- Back disc of a welded radial fan wheel; it carries the blades and passes the torque on.
- Datum: the shaft's axis.
- Hub: spigot of 49.98 mm, flange with six M8 threads on an 80 mm circle.
- Blades: ten, 3 mm thick, each running from radius 128 to radius 197 and leaning 65° from the radial line. Each has two tabs, 14 mm long, 30 mm either side of its middle.
- Front ring: 400 mm across, with a 250 mm eye. It takes two like tabs on each blade's other edge.
- The finished wheel must pass through a 410 mm opening.
- Duty: 4,800 rpm, 21 Nm, started by a clutch many times a day.
- Damp air with dust and traces of spray.
- The wheel must be balanced after welding. 25 discs a year.

At 4,800 rpm the rim runs at 100 m/s, so low mass matters more than strength. In 3 mm aluminium 5052 the disc's own pull is about 0.83 × 2,680 × 100.5² = 22 MPa at the bore; the blades add to that, and 5052 welds well and resists the damp.

The disc is 400 mm across: 3 mm beyond the blade tips for the weld, and 5 mm clear all round in the opening.

Twenty slots of 14.2 × 3.2 mm take the blade tabs. They set every blade's place and angle without a jig.

Welding pulls the disc out of true, so the 50 mm bore is finished afterwards, true to the rim. The wheel is then balanced on its hub by grinding the rims.

The part in FreeCAD (millimetres):

```python
"""Fan disc. It is bored once the wheel is welded; the wheel is then balanced on its hub to G 6.3, by grinding the rims."""

import math
import FreeCAD as App
import Part
from FreeCAD import Vector

CLEAR = {3: 3.4, 4: 4.5, 5: 5.5, 6: 6.6, 8: 9, 10: 11, 12: 13.5, 16: 17.5}  # clearance holes by thread
FAN_D = 400
FAN_BLADES = 10
BLADE_L = 105
FAN_SHEET = 3
BLADE_ROOT = 128
BLADE_LEAN = -65
BLADE_TABS, TAB_L, FAN_BORE = (-30, 30), 14, 50  # the tabs place each blade in slots of the disc and the ring
FAN_HUB_PCD = 80


def pos(x, y, z):
    return App.Placement(Vector(x, y, z), App.Rotation())


def rot_z(angle):
    return App.Placement(Vector(0, 0, 0), App.Rotation(Vector(0, 0, 1), angle))


def polar(radius, count, start=0):
    return [Vector(radius * math.cos(a), radius * math.sin(a), 0) for a in (math.radians(start + 360 * k / count) for k in range(count))]


def holes(d, *centres):
    return [Part.makeCylinder(d / 2, FAN_SHEET, centre) for centre in centres]


def blade_places():
    return [rot_z(360 * k / FAN_BLADES) * pos(BLADE_ROOT, 0, 0) * rot_z(BLADE_LEAN) * pos(BLADE_L / 2, 0, 0) for k in range(FAN_BLADES)]


def tab_slots():
    length, width = TAB_L + 0.2, FAN_SHEET + 0.2
    slot = Part.makeBox(length, width, FAN_SHEET, Vector(-length / 2, -width / 2, 0))
    return [slot.transformed((blade * pos(x, 0, 0)).toMatrix()) for blade in blade_places() for x in BLADE_TABS]


disc = Part.makeCylinder(FAN_D / 2, FAN_SHEET)
disc = disc.cut(
    holes(FAN_BORE, Vector(0, 0, 0))
    + holes(CLEAR[8], *polar(FAN_HUB_PCD / 2, 6, 30))
    + tab_slots()
)

result = disc
Part.show(result)
```
